An arm on a slide moves ±9 mm between its stops. It needs a flag that tells three slot sensors where it is; 450 a year.

Axes: x along the travel from the arm's middle, y outward from the arm's end face, z from the base. The end face is 16 mm wide, with M2.5 threads at x = ±4, z = 27. The sensors are at x = -22, 0 and 22. Their slots are 5 mm wide, centred on y = 14, and open from z = 9.1 up to 16.6.

The outer sensors must be blocked once the arm has moved 8.1 mm toward them. The middle one must show, anywhere in the travel, on which side of home the arm is. The two limits need a little adjustment to centre them. A bearing block stands at x = 23, or at x = -23 on one axis, and reaches y = 2.

I laser cut the flag from 1.5 mm 304 stainless and bend it twice: a tab up against the arm, a web outward, and a blade down into the slots. The steel is opaque and needs no paint. The blade has 1.75 mm of air on each side.

Its length follows from the limits: 2 x (22 - 8.1) = 27.8 mm. For home, a window is cut through the blade from x = 0 to 10. The travel is only 9 mm, so the middle sensor is blocked all along one side and open all along the other.

At full travel the blade's end comes within 0.1 mm of the bearing block's face in x. The flag therefore stays 16 mm wide until y = 5 and widens only beyond the block. The blade's edge is at z = 11 and the web's underside at 18.5, both 1.9 mm clear of the sensors. The screw slots are 3.5 mm long, which allows ±0.5 mm for centring; the window's 10 mm still covers the 9 mm of travel then.

The part in FreeCAD (millimetres):

```python
"""Sensor flag. A tab on the end of the nut arm (y = 0), a web, and a blade that runs through the sensors."""

import math

import FreeCAD as App
import Part
from FreeCAD import Vector

CLEAR = {2.5: 2.9, 3: 3.4, 4: 4.5, 5: 5.5, 10: 11}
PIVOT_PITCH = 220
LIMIT_TRAVEL = 8.1  # 0.6 past the working stroke of 7.5; stopping from 20 mm/s takes 0.4
DRIVE_Y = 175
AXIS_Y = DRIVE_Y - PIVOT_PITCH / 2  # of the drive screw, from the middle of the slide
ARM_THICK = 16
ARM_END = AXIS_Y + 20
SENSOR_Y = 34
SENSOR_PITCH = 22
FLAG_THICK = 1.5
FLAG_RADIUS = 1.5
FLAG_LENGTH = 2 * (SENSOR_PITCH - LIMIT_TRAVEL)
FLAG_WINDOW = 10  # its inner edge marks home
FLAG_Z = (11, 18.5, 30.5)  # edge of the blade, underside of the web, top of the tab
FLAG_NECK = 5
FLAG_SCREW_X = (-4, 4)  # M2.5
FLAG_SCREW_Z = 27
FLAG_SLOT = 0.6  # only to centre the two limits between the stops; the offset of home is kept in the controller
FLAG_REACH = AXIS_Y + SENSOR_Y - ARM_END + FLAG_THICK / 2  # from the end of the arm to the outside of the blade
FLAG_WINDOW_Y = FLAG_REACH - FLAG_THICK - FLAG_RADIUS - 1.5

edge, web, top = FLAG_Z
t, blade = FLAG_THICK, FLAG_REACH - FLAG_THICK


def point(y, z):
    return Vector(-FLAG_LENGTH / 2, y, z)


def line(a, b):
    return Part.LineSegment(a, b).toShape()


def bend(centre, radius, start):
    """A quarter turn about the x axis, from the angle start."""
    a, b, c = [
        centre + Vector(0, radius * math.cos(math.radians(angle)), radius * math.sin(math.radians(angle)))
        for angle in (start, start + 45, start + 90)
    ]
    return Part.Arc(a, b, c).toShape()


# centres of the bends from tab to web and from web to blade
y1, z1 = t + FLAG_RADIUS, web + t + FLAG_RADIUS
y2, z2 = blade - FLAG_RADIUS, web - FLAG_RADIUS
section = Part.Wire([
    line(point(0, top), point(0, z1)),
    bend(point(y1, z1), FLAG_RADIUS + t, 180),
    line(point(y1, web), point(y2, web)),
    bend(point(y2, z2), FLAG_RADIUS, 0),
    line(point(blade, z2), point(blade, edge)),
    line(point(blade, edge), point(FLAG_REACH, edge)),
    line(point(FLAG_REACH, edge), point(FLAG_REACH, z2)),
    bend(point(y2, z2), FLAG_RADIUS + t, 0),
    line(point(y2, web + t), point(y1, web + t)),
    bend(point(y1, z1), FLAG_RADIUS, 180),
    line(point(t, z1), point(t, top)),
    line(point(t, top), point(0, top)),
])
flag = Part.Face(section).extrude(Vector(FLAG_LENGTH, 0, 0))

# sides of the neck, and the window
cuts = [
    Part.makeBox(FLAG_LENGTH, 2 * FLAG_NECK, top, Vector(x, -FLAG_NECK, 0))
    for x in (ARM_THICK / 2, -ARM_THICK / 2 - FLAG_LENGTH)
]
cuts.append(Part.makeBox(FLAG_WINDOW, FLAG_REACH, top, Vector(0, FLAG_WINDOW_Y, 0)))

# screw slots
r = CLEAR[2.5] / 2
for x in FLAG_SCREW_X:
    left, right = x - FLAG_SLOT / 2, x + FLAG_SLOT / 2
    low, high = FLAG_SCREW_Z - r, FLAG_SCREW_Z + r
    slot = Part.Wire([
        line(Vector(left, 0, low), Vector(right, 0, low)),
        Part.Arc(Vector(right, 0, low), Vector(right + r, 0, FLAG_SCREW_Z), Vector(right, 0, high)).toShape(),
        line(Vector(right, 0, high), Vector(left, 0, high)),
        Part.Arc(Vector(left, 0, high), Vector(left - r, 0, FLAG_SCREW_Z), Vector(left, 0, low)).toShape(),
    ])
    cuts.append(Part.Face(slot).extrude(Vector(0, t, 0)))

for tool in cuts:
    flag = flag.cut(tool)

result = flag
Part.show(result)
```
